This is the outer shell of a valve's solenoid coil, and the iron path that leads the flux back. Datum: the valve body's end face, which the shell stands on; z outward along the coil's axis, y up.

It holds two steel washers, 42.08 across and 3 thick, at z = 5.4 to 8.4 and 49.6 to 52.6. Between them sits the wound bobbin, 39.6 across. The bobbin slides in from the body's side with a neck 6 wide that sticks out at the top, at z = 8.4 to 9.6. Plastic is later moulded in through the same opening.

A nut presses on the outer washer with about 1.1 kN. The armature's iron section is 204 mm², and the shell between the washers should not be tighter. The mounting plate lies 23.5 mm below the axis. Outdoors and wet; 60,000 a year.

At 45 mm outside, the can clears the mounting plate by 1 mm. Bored to 41.4, its wall is 1.8 mm, a section of 244 mm², or 230 beside the slot. Both exceed the armature's 204.

I part it from precision tube of mild steel S235, 53 long, bore it and plate it with zinc. Each end is opened to 42.2 as a seat for its washer, with a small lead-in. The 0.4 mm steps fix the washers' distance. The outer one carries the nut's 1.1 kN on a ring 0.34 wide, about 25 N/mm². Once the washers are in, four small lugs are staked from the wall over each. A dimple punched in the top should also press the wall onto the outer washer's rim, but at z = 49.5 its point falls 0.1 mm short of it. It must move to z = 51, where all of it lies over the rim.

The slot on top is 8 wide and runs 18 mm from the body's end, so the bobbin's neck slides straight in and plastic can flow past it.

The part in OpenSCAD (millimetres):

```openscad
// Can. Its y axis points up, to the plug. The bobbin's terminal block slides in along the slot.

$fn = 96;
eps = 0.01;

FLANGE_T = 4.2;
CAN_D = 45;
CAN_L = 53;
CAN_EDGE_R = 0.8;
CAN_RIM = 0.4;
CAN_BORE = 41.4;
CAN_SEAT = 42.2;
CAN_LEAD = 0.15;
CAN_SLOT_W = 8;
CAN_SLOT_L = 18;
DIMPLE_D = 2.5;
DIMPLE_AT = 49.5;
STAKES = 4;
STAKE_D = 3;
STAKE_T = 0.3;
STAKE_ANGLE = 40;
FLUX_T = 3;
COIL_SEAL_GAP = 1.2;
FLUX_AT = [FLANGE_T + COIL_SEAL_GAP, CAN_L - CAN_RIM - FLUX_T];
NUT_AT = FLUX_AT[1] + FLUX_T;
BOBBIN_AT = FLUX_AT[0] + FLUX_T;

staked = true;

// A section of [diameter, z] corners.
module section(corners) {
    polygon([for (c = corners) [c[0] / 2, c[1]]]);
}

module can_slot() {
    rotate([-90, 0, 0])
        linear_extrude(CAN_D)
            hull()
                for (side = [-1, 1])
                    translate([0, side * (CAN_SLOT_L - CAN_SLOT_W / 2)])
                        circle(d = CAN_SLOT_W);
}

// A lug pushed from the seat's wall over a washer; it leaves a pit of its own size.
module stake() {
    linear_extrude(STAKE_T)
        intersection() {
            circle(d = STAKE_D);
            translate([-STAKE_D, -STAKE_D])
                square([STAKE_D * 5 / 4, 2 * STAKE_D]);
        }
}

// Places a stake's shape around both washers, facing out of the can.
module at_stakes() {
    for (i = [0 : STAKES - 1])
        rotate(STAKE_ANGLE + i * 360 / STAKES) {
            translate([CAN_SEAT / 2, 0, NUT_AT])
                children();
            translate([CAN_SEAT / 2, 0, FLUX_AT[0]])
                mirror([0, 0, 1])
                    children();
        }
}

module shell() {
    mouth = CAN_SEAT + 2 * CAN_LEAD;
    difference() {
        rotate_extrude($fn = 192)
            difference() {
                offset(r = CAN_EDGE_R) offset(delta = -CAN_EDGE_R)
                    square([CAN_D / 2, CAN_L]);
                section([
                    [-1, -eps], [mouth, -eps], [mouth, 0],
                    [CAN_SEAT, CAN_LEAD], [CAN_SEAT, BOBBIN_AT],
                    [CAN_BORE, BOBBIN_AT], [CAN_BORE, FLUX_AT[1]],
                    [CAN_SEAT, FLUX_AT[1]], [CAN_SEAT, CAN_L - CAN_LEAD],
                    [mouth, CAN_L], [mouth, CAN_L + eps], [-1, CAN_L + eps]
                ]);
            }
        can_slot();
    }
}

// Meant to be punched onto the outer washer's rim; at 49.5 its point falls 0.1 short, so DIMPLE_AT must become 51.
module dimple() {
    depth = 0.3 * DIMPLE_D;
    translate([0, CAN_D / 2 + eps, DIMPLE_AT])
        rotate([90, 0, 0])
            cylinder(h = depth + eps, r1 = DIMPLE_D / 2 * (depth + eps) / depth, r2 = 0);
}

module can() {
    difference() {
        union() {
            shell();
            if (staked)
                at_stakes() stake();
        }
        if (staked) {
            at_stakes() translate([0, 0, STAKE_T]) stake();
            dimple();
        }
    }
}

can();
```
